- Gear and spindle in one, carrying a gauge's pointer.
- Datum: front face of the rear plate, heights toward the front.
- Bearings: rear plate 1 mm thick with a 1 mm hole; front plate from 5.5 to 6.3 mm with a 1.5 mm hole.
- Sector: from 1.5 to 2.3 mm high, cut as from 80 teeth, module 0.3, 20 degrees, shift -0.4, centre 13.5 mm away. Ratio 8:1.
- Hairspring collet: 2 mm reamed bore, from 3.9 to 4.9 mm high, fitted from the front and turning with the shaft.
- Pointer hub: a blind bore with its mouth at 7.55 mm, 1.4 mm there, tapering 1:20, 3.4 mm deep. It ends with 0.01 mm of interference.
- Loads: almost none running; about 300 N along the axis once, as the hub is driven on with the rear plate supported.
- 20,000 a year, running dry.

The ratio fixes 10 teeth. So few would be badly undercut, so they are shifted by +0.4, which also matches the sector at 13.5 mm. They are 2 mm long, 0.6 mm beyond the sector each side, and stay in mesh through all end play.

Diameters step down from the 3.84 mm teeth toward the front, so collet, plate and hub all go on from there. The collet's seat is 2.03 mm for a press fit. The tooth roots are 2.49 mm across, so the hob runs out over the shaft without touching it.

The pivots are 0.96 and 1.46 mm, with 0.04 mm of play. Beyond the front plate the spindle tapers 1:20 from 1.46 to 1.28 mm and enters the hub by 2.6 mm.

At the hub's mouth, 300 N on a 1.41 mm section is 192 MPa. Hard nickel silver should carry that, and runs dry in brass. The part is turned from bar, then hobbed.

The part in OpenSCAD (millimetres):

```openscad
// Pinion.

$fn = 96;

CASE_DEPTH = 31;
CASE_T = 1;
NOTCH_DEPTH = 3.3;
DIAL_T = 0.8;
HUB_L = 3.8;
HUB_BORE = 1.4;
// spindle and hub share a self-locking taper
TAPER = 1 / 20;
HUB_GRIP = 2.6;
HUB_TIGHT = 0.01;
POINTER_GAP = 1.15;
SOCKET_L = 16.3;
MODULE = 0.3;
PINION_TEETH = 10;
SHIFT = 0.4;
BACKLASH = 0.02;
POST_L = 5.5;
REAR_T = 1;
PIVOT_D = 1;
PIVOT_L = 1.1;
SPINDLE_D = 1.5;
SHAFT_D = 2;
TEETH_LIFT = 0.9;
TEETH_W = 2;
HAIR_W = 0.6;
HAIR_LIFT = 4.2;
COLLET_T = 1;
PLAY = 0.04;
END_PLAY = 0.1;
TIGHT = 0.03;
DIAL_Z = CASE_DEPTH - NOTCH_DEPTH;
POINTER_Z = DIAL_Z + DIAL_T + POINTER_GAP;
PLATE_Z = CASE_T + SOCKET_L;
POST_Z = PLATE_Z + REAR_T;
COLLET_LIFT = HAIR_LIFT - HAIR_W / 2;

LEAD = 0.1;  // chamfer of the ends
CONE = 0.3;  // length of the cone at a slight step
FLANK_STEPS = 16;
eps = 0.01;

function polar(radius, angle) = radius * [cos(angle), sin(angle)];

function tip_radius(teeth, shift) = MODULE * (teeth / 2 + 1 + shift);

// Involute function, in degrees.
function involute(angle) = tan(angle) * 180 / PI - angle;

// Centre of the circle through three points.
function arc_centre(a, b, c) =
    let (d = 2 * (a.x * (b.y - c.y) + b.x * (c.y - a.y) + c.x * (a.y - b.y)))
    [
        ((a * a) * (b.y - c.y) + (b * b) * (c.y - a.y) + (c * c) * (a.y - b.y)) / d,
        ((a * a) * (c.x - b.x) + (b * b) * (a.x - c.x) + (c * c) * (b.x - a.x)) / d
    ];

// Arc from a through b to c.
function arc(a, b, c) =
    let (
        m = arc_centre(a, b, c),
        from = atan2(a.y - m.y, a.x - m.x),
        to = atan2(c.y - m.y, c.x - m.x)
    )
    [for (i = [0:FLANK_STEPS]) m + polar(norm(a - m), from + (to - from) * i / FLANK_STEPS)];

// One gap of a 20 degree involute gear, on +x.
module tooth_gap(teeth, shift) {
    pressure = 20;
    base = MODULE * teeth / 2 * cos(pressure);
    root = MODULE * (teeth / 2 - 1.25 + shift);
    at_base = (90 + (BACKLASH / MODULE - 2 * shift * tan(pressure)) * 180 / PI) / teeth
        - involute(pressure);
    low = max(base, root);
    high = tip_radius(teeth, shift) + MODULE / 4;
    flank = [for (r = [low, (low + high) / 2, high]) polar(r, at_base + involute(acos(base / r)))];
    side = [
        if (root < low) flank[0] * root / low,
        each arc(flank[0], flank[1], flank[2])
    ];
    polygon([
        [root, 0],
        each side,
        [high, 0],
        for (i = [len(side) - 1:-1:0]) [side[i].x, -side[i].y]
    ]);
}

// Of the hub's bore, this far in from its mouth.
function taper_radius(depth) = (HUB_BORE - TAPER * depth) / 2;

// Pushed on by hand, the hub can be pulled and set again; once true, it is
// driven 0.2 home with an anvil behind the rear plate.
module pinion_section() {
    mouth = POINTER_Z - HUB_L - POST_Z;
    journal = mouth - (SPINDLE_D - PLAY - HUB_BORE - HUB_TIGHT) / TAPER;
    pivot_r = (PIVOT_D - PLAY) / 2;
    teeth_r = tip_radius(PINION_TEETH, SHIFT);
    collet_r = (SHAFT_D + TIGHT) / 2;
    post_r = (SHAFT_D - 0.1) / 2;
    spindle_r = (SPINDLE_D - PLAY) / 2;
    end_r = taper_radius(HUB_GRIP) + HUB_TIGHT / 2;
    end_z = mouth + HUB_GRIP;
    polygon([
        [0, -PIVOT_L],
        [pivot_r - LEAD, -PIVOT_L],
        [pivot_r, -PIVOT_L + LEAD],
        [pivot_r, END_PLAY],
        [SHAFT_D / 2, END_PLAY],
        [SHAFT_D / 2, TEETH_LIFT],
        [teeth_r, TEETH_LIFT],
        [teeth_r, TEETH_LIFT + TEETH_W],
        [collet_r, TEETH_LIFT + TEETH_W],
        [collet_r, COLLET_LIFT + COLLET_T],
        [post_r, COLLET_LIFT + COLLET_T + CONE],
        [post_r, POST_L - END_PLAY],
        [spindle_r, POST_L - END_PLAY],
        [spindle_r, journal],  // the taper runs from the journal to the tip
        [end_r, end_z - LEAD],
        [end_r - LEAD, end_z],
        [0, end_z]
    ]);
}

module pinion() {
    difference() {
        rotate_extrude() pinion_section();
        for (i = [0:PINION_TEETH - 1])
            rotate((i + 0.5) * 360 / PINION_TEETH)
                translate([0, 0, TEETH_LIFT - eps])
                    linear_extrude(TEETH_W + 2 * eps)
                        tooth_gap(PINION_TEETH, SHIFT);
    }
}

pinion();
```
